Six posts hold the two decks of a camera quadcopter 42 mm apart, face to face. An M3 screw enters each end, 5 to 6 mm deep, and the posts are taken out and refitted during repairs. The end of a side cover comes within 3.5 mm of the axis of the front posts, and the flank of an arm, beside their lowest 6 mm, within 3.37 mm. The top 12 mm of the rear posts stands in 5.3 mm bores in the tail mount. All six posts are alike, so stay inside these limits everywhere.

The upper deck carries the battery, which can push with 40 N in any direction on a hard landing. Assume one post may have to take it alone. Outdoor use; keep them light. We need 12,000 a year.

Threads that are used again and again, in a slim post, call for metal. Each post is turned from 5 mm 6061-T6 bar, which stays 1 mm clear of the cover and almost 0.9 mm clear of the arm, and has 0.15 mm all round in the tail mount's bores.

The worst case is 40 N sideways on one post held at both ends: 40 x 21 = 840 N mm at the threaded end. A 5 mm round with a 3 mm hole has a section modulus of 10.7 mm³, so the stress is 79 MPa, well below the alloy's yield.

The M3 threads are 7.5 mm deep, so the longest screw can't bottom. The 2.5 mm drill goes on to 18 mm from each end. That gives chips somewhere to go and takes out about 0.3 g a post, while 4.5 mm stays solid in the middle. A 0.3 mm chamfer breaks each rim. The length is the one size that matters, because all six must hold the decks parallel.

The model, in build123d:

```python
"""Standoff."""

from build123d import *

STANDOFF_L, STANDOFF_D, STANDOFF_CHAMFER, STANDOFF_THREAD, STANDOFF_DRILL = 42, 5, 0.3, 7.5, 18
UP = (Align.CENTER, Align.CENTER, Align.MIN)


def anticlockwise(points):
    area = sum(a[0] * b[1] - b[0] * a[1] for a, b in zip(points, [*points[1:], points[0]]))
    return list(points) if area > 0 else list(points)[::-1]


def outline(points, radius=0, plane=Plane.XY):
    """A polygon with rounded corners; a point's third number is its own radius."""
    points = anticlockwise(points)
    radii = {(round(x, 6), round(y, 6)): own[0] if own else radius for x, y, *own in points}
    with BuildSketch() as sketch:
        Polygon(*radii, align=None)
        for size in sorted(set(radii.values()) - {0}):
            fillet([v for v in sketch.vertices() if radii.get((round(v.X, 6), round(v.Y, 6))) == size], size)
    return plane * sketch.sketch


def turned(profile):
    """Half section (radius, z) of a round piece."""
    return outline(profile, plane=Plane.XZ)


def drilled(radius, depth):
    """Half section of a blind hole with its drill point, from z = 0 up."""
    return [(0, 0), (radius, 0), (radius, depth), (0, depth + 0.6 * radius)]


def tapped_m3(thread, drill):
    with BuildPart() as hole:
        revolve(turned(drilled(1.25, drill)), Axis.Z)
        Cylinder(1.5, thread, align=UP)
    return hole.part


length = STANDOFF_L

hole = tapped_m3(STANDOFF_THREAD, STANDOFF_DRILL)
with BuildPart() as bar:
    Cylinder(STANDOFF_D / 2, length, align=UP)
    chamfer(bar.edges().filter_by(GeomType.CIRCLE), STANDOFF_CHAMFER)
    with Locations(Location(), Location((0, 0, length), (180, 0, 0))):
        add(hole, mode=Mode.SUBTRACT)

result = bar.part
```
